- Closes a round cable way in the wall of a motor housing, so that dust stays out of an encoder and cables do not rub on the metal edge.
- Cable way: 38 mm diameter, in a cast wall at least 20 mm thick, open from one side.
- Cables: one of 9 mm and two of 7 mm. They already run through the way when this piece is fitted, some with their plugs on.
- The cables don't move in service, but the whole housing may turn to any attitude.
- It must go in and come out by hand, for service.
- Surroundings: indoor air, warmed by the motor, with traces of bearing grease.
- 40 a year.

Cables that are already in place can't be threaded through a closed grommet, so each hole has a slit to the rim and the cable is laid in sideways.

The bush is a 12 mm thick disc with holes of 9, 7 and 7 mm, evenly spaced on a 10 mm radius. At least 5 mm of rubber is left outside each hole and 9 mm between holes.

The disc is 39 mm across for the 38 mm way. Pressed in, its rim shortens by π × 1 = 3.1 mm. The three 0.8 mm slits take up 2.4 mm of that, so they close and the rest grips the cables. This grip also holds the bush in the wall without a fastener.

EPDM stands the motor's warmth and ages slowly. Oil swells it, but traces of grease do little harm here. Forty pieces a year don't pay for a mould, so the disc is water-jet cut from 12 mm sheet, slits included. A laser would char rubber this thick and taper the slits.

CAD program (FreeCAD, mm):

```python
"""Three-cable bush."""

import math
import FreeCAD as App
import Part
from FreeCAD import Vector

WAY_D, BUSH_T, BUSH_SQUEEZE, BUSH_SLIT, BUSH_R = 38, 12, 1, 0.8, 10
HEAVY, LIGHT, THIN = 9, 7, 3  # cables: a large motor or the 24 payload lines; a small motor or a board; a sensor or an earth wire
BUSHES = {"Cable bush": (HEAVY, LIGHT, LIGHT, LIGHT), "Three-cable bush": (HEAVY, LIGHT, LIGHT), "Two-cable bush": (LIGHT, LIGHT),
          "Motor cable bush": (HEAVY,), "Encoder cable bush": (LIGHT, THIN), "Sensor cable bush": (THIN, THIN)}


def polar(radius, angle):
    return radius * math.cos(math.radians(angle)), radius * math.sin(math.radians(angle))


def circle_of(radius, count, start=0):
    return [polar(radius, start + k * 360 / count) for k in range(count)]


def bush_holes(cables):
    return circle_of(BUSH_R if len(cables) > 1 else 0, len(cables))


cables = BUSHES["Three-cable bush"]

piece = Part.makeCylinder((WAY_D + BUSH_SQUEEZE) / 2, BUSH_T)
for k, (d, (x, y)) in enumerate(zip(cables, bush_holes(cables))):
    hole = Part.makeCylinder(d / 2, BUSH_T + 2, Vector(0, 0, -1))
    slit = Part.makeBox(WAY_D, BUSH_SLIT, BUSH_T + 2, Vector(0, -BUSH_SLIT / 2, -1))
    cutter = hole.fuse(slit)
    cutter.Placement = App.Placement(Vector(x, y, 0), App.Rotation(Vector(0, 0, 1), k * 360 / len(cables)))
    piece = piece.cut(cutter)

result = piece.removeSplitter()
Part.show(result)
```
